A hoe is steered sideways on two hardened, chromed rods, which slide through bushes in two steel plates. The bush must carry the rod, hold grease and keep soil out.

- Rod: 35 mm diameter, stroke ±95 mm, 100 mm/s
- Plate: 20 mm thick, bore 50 mm, open on both sides; a 6 mm grease hole enters the bore at half the thickness
- Wipers, bought: 35 × 45 × 7 mm, pressed in, one at each end
- Radial load: up to 8 kN
- Free length along the rod: 40 mm outside the plate on the outer side
- The bush may end up at any angle about its axis and must still take grease
- Dust, mud, rain
- 20 a year

Greased phosphor bronze runs well on a chromed rod and survives some grit. The bush is turned in one piece, 44 mm long, with a 35.1 mm bore.

Both wiper pockets lie outside the plate, so the press fit can't squeeze them. Between them 30 mm of bore remains, less a 5 mm grease groove: 8,000/(25 × 35) = 9 MPa, which is low for bronze.

Both pockets are bored to 45 H8, 45.00 to 45.04 mm, and drawn at 45.02 mm. Bought wipers carry their own oversize for that bore, so a pocket with a further 0.04 mm of interference, at 44.96 mm, would be too tight.

Only the 20 mm inside the plate is a press seat, at 50.04 mm. The tail is 49.6 mm and enters freely, and a 56 mm flange stops the bush against the plate.

Grease arrives in a groove round the outside, passes through two 3 mm cross holes and spreads in a groove round the bore. The outer groove meets the plate's hole at any angle, so nobody has to line the bush up while pressing it in.

CAD program (CadQuery, mm):

```python
"""Guide bush. Grease passes from the nipple round the outer groove and through two holes to the inner one, however the bush is turned."""

import cadquery as cq

PRESS = 0.04  # drawn interference of the bush in its plate
GUIDE_D = 35
GUIDE_BUSH = 50
GUIDE_T = 20
GUIDE_FLANGE = 56
GUIDE_OVERHANG = 12
GUIDE_PLAY = 0.1
WIPER_D = 45
WIPER_SEAT = WIPER_D + 0.02  # the middle of H8; the wipers bring their own oversize
WIPER_B = 7
GREASE_GROOVE, GREASE_DEPTH, GREASE_HOLE = 5, 1, 3


def guide_bush_section():
    """From the face on which its flange seats; each end is bored for a wiper."""
    top, low, bore, seat, tail, wiper = GUIDE_OVERHANG, -GUIDE_T - GUIDE_OVERHANG, GUIDE_D + GUIDE_PLAY, GUIDE_BUSH + PRESS, GUIDE_BUSH - 0.4, WIPER_SEAT
    inside = [(bore, top - WIPER_B), (wiper, top - WIPER_B), (wiper, top - 0.5), (WIPER_D + 1, top)]
    outside = [(GUIDE_FLANGE, top), (GUIDE_FLANGE, 0), (seat, 0), (seat, -GUIDE_T), (tail, -GUIDE_T - 1), (tail, low + 0.5), (tail - 1, low)]
    return inside + outside + [(d, -GUIDE_T - z) for d, z in inside[::-1]]


GREASE_FROM = -(GUIDE_T + GREASE_GROOVE) / 2
GREASE_INNER, GREASE_OUTER = GUIDE_D + 2 * GREASE_DEPTH, GUIDE_BUSH - 2 * GREASE_DEPTH

bush = (
    cq.Workplane("XZ")
    .polyline([(d / 2, z) for d, z in guide_bush_section()])
    .close()
    .revolve(360, (0, 0), (0, 1))
)
for low, high in ((GUIDE_D, GREASE_INNER), (GREASE_OUTER, GUIDE_FLANGE)):
    groove = (
        cq.Workplane("XY", origin=(0, 0, GREASE_FROM))
        .circle(high / 2)
        .circle(low / 2)
        .extrude(GREASE_GROOVE)
    )
    bush = bush.cut(groove)

grease_holes = (
    cq.Workplane("XZ", origin=(0, 0, -GUIDE_T / 2))
    .circle(GREASE_HOLE / 2)
    .extrude(30, both=True)
)

result = bush.cut(grease_holes)
```
